A gripper finger bends at a knee. This link runs from the knee up to the fingertip's carrier and holds both pins.

With the knee pin at the origin and the carrier's pin at (47.4, 0):
1. The crank's eye at the knee is 14 mm wide and turns on a 5 mm pin that this part holds.
2. The crank has a round lug of 4 mm radius at (10.0, 8.3), with a 3.4 mm hole. This part must come to rest against the lug's side nearest the x axis, and swing 27° away from it.
3. A spring's leg, in the middle of the crank's eye and about 10 mm long, must find something here to push toward the lug.
4. A screw through the lug should be able to lock the two parts.
5. The carrier's eye is 14 wide, 6 in radius, and turns on a 5 mm pin held here.

At full grip the carrier pushes with 590 N, mostly along the link, and the stop takes 560 N. Dry indoor use; 6,000 a year.

Both neighbours are 14 mm wide and sit in the middle, so the link is a fork at each end. Slots of 14.4 leave 0.2 on each side, and a 22 mm width leaves ears of 3.8. Between the slots 23 mm stay solid.

The stop is a third 5 mm pin across the ears, 10.5 mm from the knee. It rests on the lug, and the spring's leg pushes on it too, so one pin does both jobs. The lower slot reaches 16 past the knee pin, which clears the lug by 2 mm. Small ears beside the lug have 3.4 mm holes for the locking screw.

About 120 N of the load act across the link. They give 4.5 N m at the stop pin, and with the push along the link about 40 MPa in the ears. 7075 takes that easily.

The link is milled from plate. All three pin holes are reamed 0.02 under size, so the pins stay put and the neighbours turn on them. It is hard anodised before the holes are reamed, since a coat 0.04 thick would close them by another 0.04.

The part in build123d (millimetres):

```python
"""Outer link. The spring holds its stop pin on the crank's lug, and the pads stay parallel. Work that meets the finger below its pad or at the pad's root opens the knee, and the tip curls round it."""

from collections import namedtuple
from math import atan2, cos, degrees, dist, radians, sin
from build123d import *

PITCH = {2: 0.4, 2.5: 0.45, 3: 0.5, 4: 0.7, 6: 1, 8: 1.25, 12: 1.5}
CLEAR = {2: 2.2, 2.5: 2.7, 3: 3.4, 4: 4.5, 6: 6.6, 8: 8.5}
TIGHT = 0.02  # off the diameter of holes that grip a dowel, and on that of holes that slide over one
REAM_STOCK, REAM_RUNOUT = 0.25, 0.6
CRANK_PIVOT, KNEE, LOCK, KNEE_STOP = (30.6, 55), (62, 51), (55, 62), (61.5, 61.5)
LINK_PIVOT, LINK_END = (12.6, 61.5), (50, 104.5)
HEEL = (CRANK_PIVOT[0] + LINK_END[0] - LINK_PIVOT[0], CRANK_PIVOT[1] + LINK_END[1] - LINK_PIVOT[1])
PIVOT_D, EYE_R, FINGER_W, TONGUE_W, SIDE_PLAY = 5, 6, 22, 14, 0.2
Drilled = namedtuple("Drilled", "at way d depth kind pitch", defaults=("plain", None))
DOWN = (0, 0, -1)


def polar(r, angle, *z):
    return (r * cos(radians(angle)), r * sin(radians(angle)), *z)


def ream_core(d):
    """The stock drill that goes before a reamer."""
    return round(round(d, 1) - REAM_STOCK, 2)


def drills(holes):
    """What a list of holes takes away. Kinds: plain, flat (counterbore), bored, reamed, reamed blind, tapped (blind), tapped through."""
    cuts = []
    for hole in holes:
        plane, pitch = Plane(hole.at, z_dir=hole.way), hole.pitch or PITCH.get(hole.d)
        cuts.append(Solid.make_cylinder(hole.d / 2, hole.depth, plane))
        if hole.kind == "tapped":
            cuts[-1] += Solid.make_cylinder((hole.d - pitch) / 2, hole.depth + 3 * pitch, plane)
        if hole.kind == "reamed blind":
            cuts[-1] += Solid.make_cylinder(ream_core(hole.d) / 2, hole.depth + REAM_RUNOUT, plane)
    return cuts


def bar(a, b, width):
    """A sketch of a round-ended bar between two points."""
    with BuildSketch() as sketch:
        with Locations(((a[0] + b[0]) / 2, (a[1] + b[1]) / 2)):
            SlotCenterToCenter(dist(a, b), width, rotation=degrees(atan2(b[1] - a[1], b[0] - a[0])))
    return sketch.sketch


def from_pivot(point, pivot=CRANK_PIVOT):
    return (point[0] - pivot[0], point[1] - pivot[1])


def pin_holes(spots, half):
    return [Drilled((x, y, half), DOWN, d, 2 * half, "reamed") for (x, y), d in spots]


def inside_corners(sketch):
    face = sketch.face()
    return [v for v in sketch.vertices() if sum(face.is_inside((v.X + dx, v.Y + dy, 0)) for dx, dy in (polar(0.05, 10 * k + 3) for k in range(36))) > 19]


OUTER_L, OUTER_ANGLE = dist(KNEE, HEEL), degrees(atan2(HEEL[1] - KNEE[1], HEEL[0] - KNEE[0]))
OUTER_LOCK, OUTER_STOP = (polar(dist(KNEE, spot), degrees(atan2(*from_pivot(spot, KNEE)[::-1])) - OUTER_ANGLE) for spot in (LOCK, KNEE_STOP))
OUTER_FORKS = [(16, -10, TONGUE_W + 2 * SIDE_PLAY), (OUTER_L - 8, OUTER_L + 10, TONGUE_W + 2 * SIDE_PLAY)]


def outer_link_outline():
    with BuildSketch() as outline:
        add(bar((0, 0), (OUTER_L, 0), 2 * EYE_R))
        with Locations(OUTER_LOCK):
            Circle(4)
        fillet(inside_corners(outline.sketch_local), 6.2)
    return outline.sketch


def outer_link_holes():
    return pin_holes([((0, 0), PIVOT_D - TIGHT), ((OUTER_L, 0), PIVOT_D - TIGHT), (OUTER_STOP, PIVOT_D - TIGHT)], FINGER_W / 2) + [
        Drilled((*OUTER_LOCK, FINGER_W / 2), DOWN, CLEAR[3], FINGER_W)]


outline = outer_link_outline()
width = FINGER_W
holes = outer_link_holes()
forks = OUTER_FORKS

with BuildPart() as piece:
    extrude(outline, width / 2, both=True)
    for start, end, gap in forks:
        with Locations(((start + end) / 2, 0, 0)):
            Box(abs(end - start), 60, gap, mode=Mode.SUBTRACT)
    add(drills(holes), mode=Mode.SUBTRACT)

result = piece.part
```
